A robot vacuum's dust bin has a filter opening in its top, which the user must open by hand and which has to hold against 7,000 Pa of suction from below. The opening is 112.9 × 46.8 mm with 2 mm corners, in a cover plate 2.8 mm thick; a finger well in the cover starts 3.1 mm beyond one short side, next to a corner, and is 21 mm wide. Heights are from the plate's upper face: the robot's shell passes 2.4 mm above it when the bin slides in, and the filter's handle, at the middle of the filter, ends 0.1 mm below it and must be kept down. A foam strip 2.5 mm high will seal the gap round the lid; 100,000 are needed a year.

Suction pulls the lid onto its seat, with 0.007 × 112.9 × 46.8 = 37 N, so it needs no latch. The seal's grip holds it when the robot is off.

I mould it in polycarbonate, 2 mm thick, which leaves 0.4 mm under the shell. Across the short span the suction causes 0.75 × 0.007 × (46.8 / 2)² = 2.9 MPa and about 0.25 mm of sag, and the plate then bears on the filter's handle and keeps it down. The plate overlaps the opening by 2.2 mm all round.

A lip 1.3 mm thick reaches 2.8 mm down, 1.8 mm inside the opening's edge, and carries the foam in that gap. On one short side a tab 19 mm wide overhangs the finger well by 7 mm. Lifting there peels the seal off from one end, which takes less force than pulling it straight up.

CAD program (build123d, mm):

```python
"""Bin lid, drawn in its place in the robot: z counts from the floor, and the cover plate's upper face lies at COVER_TOP."""

from build123d import *

DRAFT = 0.6
BIN_TOP = 60.1
COVER_TOP = 62.9
LID_TOP = 64.9
FILTER_X = (-62.5, 37.5)
FILTER_Y = (75, 117)
HATCH_GAP = 2.4
HATCH_END = 48
FINGER_X = (-90, -68)
FINGER_Y = (73, 94)
LID_LIP = 1.8


def rect(x0, x1, y0, y1, r=0):
    with BuildSketch() as sketch:
        with Locations(((x0 + x1) / 2, (y0 + y1) / 2)):
            RectangleRounded(abs(x1 - x0), abs(y1 - y0), r) if r else Rectangle(abs(x1 - x0), abs(y1 - y0))
    return sketch.sketch


def drafted(sketch, z0, z1, draft=DRAFT):
    """Solids that have the sketch's size at z0 and narrow toward z1; a negative draft widens them."""
    solids = [Solid.extrude(Pos(0, 0, z0) * face, (0, 0, z1 - z0)) for face in sketch.faces()]
    if draft:
        neutral = Plane((0, 0, z0), z_dir=(0, 0, z1 - z0))
        solids = [s.draft([f for f in s.faces() if abs(f.normal_at().Z) < 0.5], neutral, draft) for s in solids]
    return solids


def pad(sketch, z0, z1, draft=DRAFT, on=Plane.XY):
    add([on * s for s in drafted(sketch, z0, z1, draft)])


def hatch_plan(grow=0):
    gap = HATCH_GAP + grow
    return rect(FILTER_X[0] - gap, HATCH_END + grow, FILTER_Y[0] - gap, FILTER_Y[1] + gap, max(2 + grow, 0.5))


# Its lip carries the seal; its tab overhangs the cover's well, so that a finger peels it off from that end
with BuildPart() as lid:
    pad(hatch_plan(2.2) + rect(FINGER_X[1] - 7, FILTER_X[0], FINGER_Y[0] + 1, FINGER_Y[1] - 1, 2), COVER_TOP, LID_TOP)
    pad(hatch_plan(-LID_LIP) - hatch_plan(-LID_LIP - 1.3), COVER_TOP, BIN_TOP, 0)

result = lid.part
```
